This part holds a drone's video transmitter upright above the upper deck, so that its aerial stands clear of the copper in the frame. Datum: the deck's top, under the middle of the transmitter; x forward, y left.

- Transmitter: 28 mm in x, 10 mm in y, 38 mm high, 22 g, with a 5 g aerial on top. Its underside is at 39.4 mm.
- It is held by 1 mm foam tape on its left face and a cable tie.
- Its lead leaves downward and goes to a socket on the deck, behind the stand.
- Deck: M3 threads at (-10, 15), (5.5, 15) and (-10, -11); M3 x 8 screws with 0.5 mm washers, from above.
- A hand may push the transmitter's top with 10 N.
- 30 a year, indoors.

The lead leaves from below, so I make the stand a hollow tower and let the cable run down inside. It comes out through a door at the back, 7 mm wide and 9 mm high, which also passes the plug. A hollow shape with feet and a door suits powder printing in PA12.

The tower is 28 x 14.5 mm with 2 mm walls, and the transmitter rests on its rim. On the left the wall is 3.5 mm thick and rises another 20 mm as a back for the tape. With 10 N at the transmitter's top, the lever to the foot of this back is 38 mm, and 28 x 3.5 mm of nylon sees 6.7 MPa.

Three feet, 8 mm wide, reach out to the screws. They are 4 mm thick, so with washer and deck the M3 x 8 screw still has 1.9 mm for the thread below. A push to the rear pulls on the front screw alone, with about 40 N, and bends its foot at about 10 MPa.

CAD program (CadQuery, mm):

```python
"""Video stand. A hollow tower that lifts the transmitter and its aerial clear of the decks; the cable runs down inside it."""

import cadquery as cq

DECK_T = 1.6
LOWER_TOP = 18
DECK_GAP = 38
UPPER_Z = LOWER_TOP + DECK_GAP
UPPER_TOP = UPPER_Z + DECK_T
M3_CLEAR = 3.4
TAPE_T = 1
VIDEO_Z = 97
VIDEO = (28, 10, 38)
STAND_WALL, STAND_BACK, STAND_BACK_T, STAND_FOOT_T, STAND_FOOT_W, STAND_DOOR = 2, 20, 3.5, 4, 8, (7, 9)
STAND_SCREWS = [(-10, 15), (5.5, 15), (-10, -11)]
STAND_DEPTH = VIDEO[1] + TAPE_T + STAND_BACK_T
STAND_Y = (STAND_DEPTH - VIDEO[1]) / 2
UP = (True, True, False)

height = VIDEO_Z - UPPER_TOP
stand = (
    cq.Workplane("XY", origin=(0, STAND_Y, 0))
    .box(VIDEO[0], STAND_DEPTH, height + STAND_BACK, centered=UP)
    .edges("|Z")
    .fillet(1)
)
stand = stand.cut(
    cq.Workplane("XY", origin=(0, 0, height)).box(VIDEO[0], VIDEO[1] + 2 * TAPE_T, STAND_BACK, centered=UP)
)

# three feet
for x, y in STAND_SCREWS:
    foot = (
        cq.Workplane("XY")
        .center(x, y / 2)
        .slot2D(abs(y) + STAND_FOOT_W, STAND_FOOT_W, 90)
        .extrude(STAND_FOOT_T)
    )
    stand = stand.union(foot)

cavity = (
    cq.Workplane("XY", origin=(0, (STAND_WALL + TAPE_T) / 2, 0))
    .box(VIDEO[0] - 2 * STAND_WALL, VIDEO[1] + TAPE_T - STAND_WALL, height, centered=UP)
    .edges("|Z")
    .fillet(1)
)
stand = stand.cut(cavity)

# the cable and its plug leave through a door at the back
door = (
    cq.Workplane("YZ")
    .center((STAND_WALL + TAPE_T) / 2, 0)
    .slot2D(2 * STAND_DOOR[1], STAND_DOOR[0], 90)
    .extrude(-VIDEO[0])
)
stand = stand.cut(door)

screws = cq.Workplane("XY").pushPoints(STAND_SCREWS).circle(M3_CLEAR / 2).extrude(STAND_FOOT_T)
result = stand.cut(screws)
```
